Design the moving half of a wire clamp. An M5 screw draws it forward, and it squeezes the conductor against the back of a fixed copper plate that passes through it.

Datum: the plate's front face and the screw's axis.
- Plate: 8 mm wide, 1.2 mm thick.
- Conductors: 0.75 to 35 mm², the largest 7.7 mm across, entering at right angles to the screw through a mouth 8.4 mm wide.
- Travel: 8 mm forward.
- Case stops: 11.4 mm behind and 12.25 mm in front. Side guides stand 7 mm either side.
- A shelf lies 4.7 mm from the axis on the inner side. On the mouth side a shutter slides at 4.5 mm and must travel with this part. Its two lugs, 1.8 mm long and 1.3 mm deep, stand 5.7 to 7.5 mm behind the datum when open, and 4.9 to 6.1 mm to each side.
- Screw torque 3.5 N m, about 3,500 N of pull.
- Quantity: 1.8 million a year.

A closed frame has to surround plate and wire, and hold a thread. One strip of 2 mm 30MnB5, 9 mm wide, is folded into that frame in a progressive die and tapped while soft, then hardened right through, tempered to a yield strength of 800 MPa and zinc plated.

- **Opening:** 8.0 mm behind the plate, for the 7.7 mm wire. The case leaves only 2.2 mm behind that, so the rear wall cannot be much thicker than 2 mm.
- **Thread:** the strip's ends overlap in front and are tapped together. That gives 4 mm, or five turns; one layer would give two and a half.
- **Sides:** 9.6 mm apart inside, to clear the 8 mm plate. Notches 2 mm wide and 1.4 mm deep carry the shutter's lugs. Beside a notch, 1,750 N on 7.6 × 2 mm is 115 MPa, and bending from the rear wall comes on top.

The rear wall is the weak point. Its ends are held only by sides as thin as itself, so a thin wire in its middle gives about 3,500 × 11.6 × 3 / 16 = 7,600 N mm on a 6 mm³ section, about 1,270 MPa. The corners pass 3,500 × 11.6 / 16 = 2,540 N mm on to the sides. Beside a notch, on 5.1 mm³, that is 500 MPa, or 615 MPa with the pull. Case-hardened DC01 would be cheaper, but its soft core yields far below both.

That is why the strip is 30MnB5, which hardens right through. The wall's middle still yields right through at full torque, as 800 × 9 = 7,200 N mm is less than 7,600, and it takes a slight set. The sides carry the rest: with plastic sections of 9 mm³ in the wall and 7.6 mm³ beside a notch it folds only at 800 × (9 + 7.6) × 4 / 11.6, about 4,600 N, which is 1.3 times the screw's pull.

CAD program (CadQuery, mm):

```python
"""Cage.

X runs forward along the screw's axis, with the plate's front face at X = 24.6.
Z points to the mouth.
"""

import cadquery as cq

MODULE = 18
SHOULDER = 44
SCREW_TIP = 24.6
THREAD = 5
BEND_R = 1
CAGE_NOTCH, NOTCH_DEPTH = (17, 19), 1.4

# Centre line of the strip, its thickness and width
line = [(25.7, 3.7), (25.7, -5.8), (14.4, -5.8), (14.4, 5.8), (27.72, 5.8), (27.72, -5)]
t, width = 2, 9
rim = width / 2

# Direction from the centre line to the outside of the fold, point by point
outward = [(1, 0), (1, -1), (-1, -1), (-1, 1), (1, 1), (1, 0)]
outer = [(x + u * t / 2, y + v * t / 2) for (x, y), (u, v) in zip(line, outward)]
inner = [(x - u * t / 2, y - v * t / 2) for (x, y), (u, v) in zip(line, outward)]
inner_y = inner[2][1]

# Folded from one strip; the thread runs through both layers of the lap.
# 30MnB5, hardened right through after tapping: a soft core would yield under a thin wire
blank = (
    cq.Workplane("XY")
    .polyline(outer + inner[::-1])
    .close()
    .extrude(rim, both=True)
    .edges("|Z and (<Y or >Y)")
    .fillet(BEND_R + t)
    .edges("|Z")
    .filter(lambda e: abs(abs(e.Center().y) - abs(inner_y)) < 0.01)
    .fillet(BEND_R)
)

thread = (
    cq.Workplane("YZ")
    .workplane(offset=SCREW_TIP)
    .circle(THREAD / 2)
    .extrude(SHOULDER - SCREW_TIP)
)

# notches that carry the shutter
notches = (
    cq.Workplane("XY", origin=(sum(CAGE_NOTCH) / 2, 0, rim))
    .rect(CAGE_NOTCH[1] - CAGE_NOTCH[0], MODULE)
    .extrude(-NOTCH_DEPTH)
)

result = blank.cut(thread).cut(notches)
```
